A crawler's rubber tyre is gripped between two discs on its hub. This is the inboard one, 240 a year.

Datum: the hub's inboard face. The hub is 54 mm across with a 42 mm recess, and offers four M2 threads on a 48 mm circle. The tyre has a round recess 72.7 mm across for the disc; its floor stands 0.2 mm proud of the datum and must be pressed level. The tyre's own side is 1.4 mm inboard of the datum.

A fixed bearing carrier, 34.5 mm in diameter, reaches through the middle into the hub's recess. The chassis wall is 3.4 mm inboard of the datum, and the wheel turns past it with grit about. The disc sees the tyre's squeeze and side loads of about 10 N.

With only 3.4 mm between the hub and a fixed wall, the disc has to be thin and nothing may stand out of it. I make it 2 mm thick, which leaves 1.4 mm to the wall for grit to pass. The four M2 screws are countersunk: the countersinks take 1.04 mm and leave 0.96 mm of plain hole beneath.

It is a flat ring, so it is laser cut from 6061 sheet, then drilled, countersunk and tumbled. That sheet is stocked at 2 mm, which sets the thickness: a disc of 1.9 mm would gain only 0.1 mm to the wall, and each would have to be milled down for it.

The outside is 72.5 mm, 0.1 mm clear all round in the tyre's recess. That gives a rim 9.25 mm wide beyond the hub to press the rubber. The 42 mm bore matches the hub's recess and clears the bearing carrier by 3.75 mm all round.

CAD program (build123d, mm):

```python
"""Inner disc. Z = 0 is its inboard face, with the countersinks; the datum, the hub's inboard face, lies at Z = 2."""

import math
from build123d import *

ON = (Align.CENTER, Align.CENTER, Align.MIN)
UNDER = (Align.CENTER, Align.CENTER, Align.MAX)
CLEAR = {2: 2.4, 2.5: 2.9, 3: 3.4, 4: 4.5}
SUNK_HEAD = 2.24  # ISO 10642: head diameter over thread diameter
INNER_DISC_D = 72.5
INNER_DISC_T = 2  # stock sheet
HUB_RECESS_D = 42
INNER_CIRCLE = 48
INNER_HOLES = [(INNER_CIRCLE / 2 * math.cos(a), INNER_CIRCLE / 2 * math.sin(a)) for a in map(math.radians, range(45, 360, 90))]


def countersunk(d, depth):
    """A hole for an ISO 10642 screw at the current locations."""
    Cylinder(CLEAR[d] / 2, depth, align=UNDER, mode=Mode.SUBTRACT)
    Cone(d / 2, SUNK_HEAD * d / 2, (SUNK_HEAD - 1) * d / 2, align=UNDER, mode=Mode.SUBTRACT)


with BuildPart() as disc:
    Cylinder(INNER_DISC_D / 2, INNER_DISC_T, align=ON)
    Hole(HUB_RECESS_D / 2)
    with Locations([Plane((x, y, 0), z_dir=(0, 0, -1)) for x, y in INNER_HOLES]):
        countersunk(2, INNER_DISC_T)

result = disc.part
```
